This cap closes the tail of a drone and comes out with the battery, pulled by a gloved hand. Datum: centreline, y 0 at the rear face of the battery's tray, rearward positive, z 0 at the belly's underside (mm).

- Fuselage stern at y −13.2: 152 wide, z 0 to 147, with a spine about 50 wide up to z 155.
- Battery: M4 threads behind the tray at x ±45, z 18 and 72.
- Pull bar, 102 × 16 × 5, on the upper two screws; fingers need 75 × 70, 20 deep, behind it.
- Latch carrier: 24 wide, with wings 3 thick and 45 wide overall for its screws, z 115 to 136, reaching y 22. It seats at y 16.8 on two 2.9 mm tapping screws at x ±18.5, z 131.
- The latch's thumb pad, 16 wide, y −9 to 5, stands up through the spine and must move.
- Pull: 100 N. Rain. 400 a year.

A hollow cap with a pocket and deep screw columns suits moulding. PC-ABS is tough enough, since the cap carries little of the pull itself once the latch is open. Pulled with the latch shut, it takes the whole 100 N through the carrier's two bosses, 50 N each. That stresses the 2 mm back to about 20 MPa, and PC-ABS yields near 50 MPa.

Four columns run 27.8 mm from the tray's face to the cap's back. The M4 screws squeeze them, so with the latch open the 100 N goes from bar to screws to battery without bending the 2 mm walls.

The finger pocket is 80 × 78 mm and 24 mm deep. Its floor is 2 mm thick and still clears the tray by 1.8 mm. Two bosses, bored 2.3 mm for the tapping screws, seat the latch carrier above the pocket. A notch in the spine, 18 mm wide at its mouth, leaves the thumb pad free.

The cap stops 0.3 mm short of the stern, so it never holds the battery off its latch. Pocket, columns and notch all draw rearward or forward, so the mould needs no slides.

The model, in FreeCAD:

```python
"""Tail cap. Drawn in the aircraft's coordinates: the brief's y 0 lies at y 170.2 here, and its z 0 at z 238."""

import math
import FreeCAD as App
import Part
from FreeCAD import Vector

CLEAR = {2: 2.4, 2.5: 2.9, 3: 3.4, 4: 4.5}
WALL, DRAFT, SEAM = 2, 1, 0.3
STERN_X, STERN_Y = 76, 157
BELLY_Z = 238
CATCH_Z = 366  # edge that the battery latch hooks behind
COVER_Z, SPINE_Z = 385, 393
TAIL_X, TAIL_Y, TAIL_SEAT_Y = 53, 198, 187
GRIP_W, GRIP_H, GRIP_DEPTH, GRIP_Z = 80, 78, 24, 310  # finger pocket in the tail cap
TRAY_SCREWS = [(s * 45, z) for z in (256, GRIP_Z) for s in (1, -1)]  # x, z
LATCH_W = 16
LATCH_Z = CATCH_Z + 4
LATCH_SCREWS = [(-18.5, LATCH_Z - 1), (18.5, LATCH_Z - 1)]  # x, z
TRAY_T = 1.2
PACK_L = 203
PACK_Y = -34
PACK_END = PACK_Y + PACK_L


def tan(degrees):
    return math.tan(math.radians(degrees))


def both_sides(half):
    return [*half, *[(-x, v) for x, v in reversed(half)]]


def inset(points, by):
    """An anticlockwise outline with every edge moved inward."""
    out = []
    for a, b, c in zip([points[-1], *points], points, [*points[1:], points[0]]):
        m, n = (Vector(p[1] - q[1], q[0] - p[0], 0).normalize() for p, q in ((a, b), (b, c)))
        shift = (m + n) * (by / (1 + m.dot(n)))
        out.append((b[0] + shift.x, b[1] + shift.y))
    return out


def outline(points, y):
    """A closed wire across the aircraft at y, through corners (x, z)."""
    corners = [Vector(x, y, z) for x, z in points]
    return Part.makePolygon(corners + corners[:1])


def grip_outline(w, h, r, y):
    """The rounded rectangle of the finger pocket at y."""
    m = r * (1 - math.sqrt(0.5))
    arcs = []
    for sx, sz in ((1, 1), (-1, 1), (-1, -1), (1, -1)):
        start = Vector(sx * w / 2, y, GRIP_Z + sz * (h / 2 - r))
        middle = Vector(sx * (w / 2 - m), y, GRIP_Z + sz * (h / 2 - m))
        end = Vector(sx * (w / 2 - r), y, GRIP_Z + sz * h / 2)
        if sx * sz < 0:
            start, end = end, start
        arcs.append((start, middle, end))
    edges = []
    for arc, following in zip(arcs, arcs[1:] + arcs[:1]):
        edges.append(Part.Arc(*arc).toShape())
        edges.append(Part.LineSegment(arc[2], following[0]).toShape())
    return Part.Wire(edges)


def loft(start, end):
    return Part.makeLoft([start, end], True, True)


def boss(d, at, along, length, lean=0):
    """A round boss from a point; with lean it narrows on its way."""
    if lean:
        return Part.makeCone(d / 2, d / 2 - length * tan(lean), length, at, along)
    return Part.makeCylinder(d / 2, length, at, along)


def tail_body(wall=0):
    mouth = both_sides([(STERN_X - 1.5, BELLY_Z), (STERN_X - 0.5, COVER_Z)])
    back = both_sides([(TAIL_X - 1, BELLY_Z + 1.5), (TAIL_X, COVER_Z - 1)])
    body = loft(outline(inset(mouth, wall), STERN_Y + SEAM), outline(inset(back, wall), TAIL_Y - wall))
    ridge = inset(both_sides([(30, COVER_Z - 8), (22, SPINE_Z)]), wall)
    y0, y1 = STERN_Y + SEAM, 186 - wall
    spine = loft(outline(ridge, y0), outline(inset(ridge, (y1 - y0) * tan(2)), y1))
    return body.fuse(spine).removeSplitter()


def grip_pocket(wall=0):
    w, h, r = GRIP_W + 2 * wall, GRIP_H + 2 * wall, 8 + wall
    depth = GRIP_DEPTH + wall
    lean = 2 * depth * tan(DRAFT)
    return loft(grip_outline(w, h, r, TAIL_Y), grip_outline(w - lean, h - lean, r, TAIL_Y - depth))


seat_y = PACK_END + TRAY_T
room = tail_body(WALL).cut(grip_pocket(WALL))
cap = tail_body().cut(grip_pocket()).cut(room)

AFT, FORWARD = Vector(0, 1, 0), Vector(0, -1, 0)
bosses, holes = [], []
for x, z in LATCH_SCREWS:
    at = Vector(x, TAIL_SEAT_Y, z)
    bosses.append(boss(6, at, AFT, TAIL_Y - TAIL_SEAT_Y - 1, -DRAFT))
    holes.append(boss(2.3, at, AFT, TAIL_Y - TAIL_SEAT_Y - WALL))
for x, z in TRAY_SCREWS:
    bosses.append(boss(8.6, Vector(x, seat_y, z), AFT, TAIL_Y - seat_y - 1, -0.6))
    holes.append(boss(CLEAR[4], Vector(x, TAIL_Y, z), FORWARD, TAIL_Y - seat_y, -0.6))
for post in bosses:
    cap = cap.fuse(post)
for bore in holes:
    cap = cap.cut(bore)

notch = [Vector(x, y, COVER_Z + 2) for x, y in both_sides([(LATCH_W / 2 + 1, STERN_Y), (LATCH_W / 2 + 0.6, 176)])]
cap = cap.cut(Part.Face(Part.makePolygon(notch + notch[:1])).extrude(Vector(0, 0, 8)))

result = cap.removeSplitter()
Part.show(result)
```
